- Moving plate of a gripper jaw: hangs from two linear carriages, carries the jaw below and takes the cylinder's force above. x counts outward from the gripper's centre, z from the plate's top.
- Carriages: flat faces centred at x 635, y ±190, with M6 threads at ±25 in x and ±17.5 in y, 9 deep.
- Drive block on top at x 575, y 75, with two M8 threads at y 60 and 90.
- Jaw below: a steel head plate 10 thick, x 605 to 690, 433 wide, with clearance holes for M10 at x 626 and 666, y 0 and ±110. It lies flat and covers the carriages' screws.
- Up to 1 kN acts 360 below the top; the drive answers 50 above it.
- The jaw must come off alone. Dusty air. 2,000 a year.

The force pair makes 1 kN x 0.41 m = 410 N m, about 205 on each carriage. Over screws 50 apart that is 2 kN for each M6, and the plate has to pass it on without bending much.

It is milled from 6061-T6 tooling plate, whose faces are flat as bought, and anodised. At 140 x 440 x 12 it weighs 2 kg.

Twelve is set by the screws. The carriage screws' heads must vanish, since the jaw's head lies over them, so they sit in pockets 13 across and 7 deep. The 5 mm left shears with only 2,000 / (π x 10 x 5) = 13 MPa. The six M10 threads go right through and get 10 mm of a 20 mm screw.

Because the jaw has its own threads, it comes off while plate and carriages stay on their rails. Two plain holes of 9 take the drive block's screws from below.

The model, in build123d:

```python
"""Slide plate."""

from typing import NamedTuple
from build123d import *

class Bolts(NamedTuple):
    """A screwed joint: thread, screw length, clamped thickness, places, and the washer's diameter and thickness."""
    size: int
    length: int
    grip: float
    points: tuple
    washer: tuple = (0, 0)


class Cut(NamedTuple):
    """A machined round feature, sunk into a plane that faces out of the metal."""
    kind: str  # face, pad (a square face), bore, drill, ream or tap
    plane: Plane
    points: tuple
    d: float
    depth: float
    cored: float = 0  # the opening that is there before
    pitch: float = 0


def grid(xs, ys):
    return tuple((x, y) for x in xs for y in ys)


PITCH = {3: 0.5, 4: 0.7, 5: 0.8, 6: 1, 8: 1.25, 10: 1.5, 12: 1.75, 16: 2, 20: 2.5, 24: 3}
CLEARANCE = {3: 3.4, 4: 4.5, 5: 5.5, 6: 6.6, 8: 9, 10: 11, 12: 13.5, 16: 17.5, 20: 22, 24: 26}
CENTRE = ((0, 0),)
STOCK = 4
LEAD_IN = 1
RAIL_Y = 190
CARRIAGE_X = 635
CARRIAGE_BOLTS = Bolts(6, 12, 5, grid((-25, 25), (-17.5, 17.5)))
SLIDE_X = (556, 696)
SLIDE_W = 440
SLIDE_T = 12
JAW_BOLTS = Bolts(10, 20, 10, grid((626, 666), (-110, 0, 110)))
AIR_Y = 75
LUG_X = 575
LUG_BOLTS = Bolts(8, 30, 12, grid((0,), (-15, 15)))
UNDER = (Align.CENTER, Align.CENTER, Align.MAX)


def far(z, x=0, y=0):
    return Plane((x, y, z), (1, 0, 0), (0, 0, -1))


def faced(plane, d, cored=0, points=CENTRE, stock=STOCK + 1):
    return Cut("face", plane.offset(stock), points, d, stock, cored)


def drilled(plane, points, d, depth):
    return Cut("drill", plane, points, d, depth)


def tapped(plane, points, size, depth, pitch=0):
    return Cut("tap", plane, points, size, depth, pitch=pitch or PITCH[size])


def drilled_for(plane, bolts):
    return drilled(plane, bolts.points, CLEARANCE[bolts.size], bolts.grip + 1)


def moved(bolts, at):
    return bolts._replace(points=tuple((x + at[0], y + at[1]) for x, y in bolts.points))


def half_section(*points, rounded=(), radius=20):
    """A closed outline of (radius, z), to be revolved about Z."""
    with BuildSketch(Plane.XZ) as sketch:
        with BuildLine():
            Polyline(*points, close=True)
        make_face()
        for corner in rounded:
            fillet(sketch.vertices().sort_by_distance(corner)[0], radius)
    return sketch.sketch


def cutter(cut):
    """What one feature takes away, below z = 0: seats have a lead-in, threads a deeper core hole."""
    r, depth = cut.d / 2, cut.depth
    wall = [(r, 0), (r, -depth)]
    if cut.kind == "bore":
        wall = [(r + LEAD_IN, 0), (r, -LEAD_IN), (r, -depth)]
    if cut.kind == "tap":
        wall += [(r - cut.pitch / 2, -depth), (r - cut.pitch / 2, -depth - 2 * cut.pitch)]
    with BuildPart() as tool:
        if cut.kind == "pad":
            extrude(outline(corners((0, 0), cut.d, cut.d), 10), -depth)
        else:
            revolve(half_section((0, 0), *wall, (0, wall[-1][1])), Axis.Z)
    return tool.part


def machine(cuts):
    """Cuts faces, seats and holes into the part that is being built."""
    for kinds in (("face", "pad"), ("bore", "drill", "ream"), ("tap",)):
        tools = [cut.plane.location * Pos(*point) * tool for cut in cuts if cut.kind in kinds for tool in [cutter(cut)] for point in cut.points]
        if tools:
            add(tools, mode=Mode.SUBTRACT, clean=False)


def corners(at, width, height):
    return [(at[0] + u * width / 2, at[1] + v * height / 2) for u, v in ((-1, -1), (1, -1), (1, 1), (-1, 1))]


def outline(points, radius=0, plane=Plane.XY):
    with BuildSketch(plane) as sketch:
        with BuildLine():
            Polyline(*points, close=True)
        make_face()
        if radius:
            fillet(sketch.vertices(), radius)
    return sketch.sketch


CARRIAGE_POINTS = tuple(point for y in (-RAIL_Y, RAIL_Y) for point in moved(CARRIAGE_BOLTS, (CARRIAGE_X, y)).points)
SLIDE_CUTS = [faced(far(-CARRIAGE_BOLTS.grip), 13, points=CARRIAGE_POINTS, stock=SLIDE_T - CARRIAGE_BOLTS.grip),
              drilled(far(-CARRIAGE_BOLTS.grip), CARRIAGE_POINTS, CLEARANCE[6], 6),
              tapped(far(-SLIDE_T), JAW_BOLTS.points, JAW_BOLTS.size, SLIDE_T + 3), drilled_for(far(-SLIDE_T, LUG_X, AIR_Y), LUG_BOLTS)]

with BuildPart() as plate:
    with Locations((sum(SLIDE_X) / 2, 0)):
        Box(SLIDE_X[1] - SLIDE_X[0], SLIDE_W, SLIDE_T, align=UNDER)
    machine(SLIDE_CUTS)

result = plate.part
```
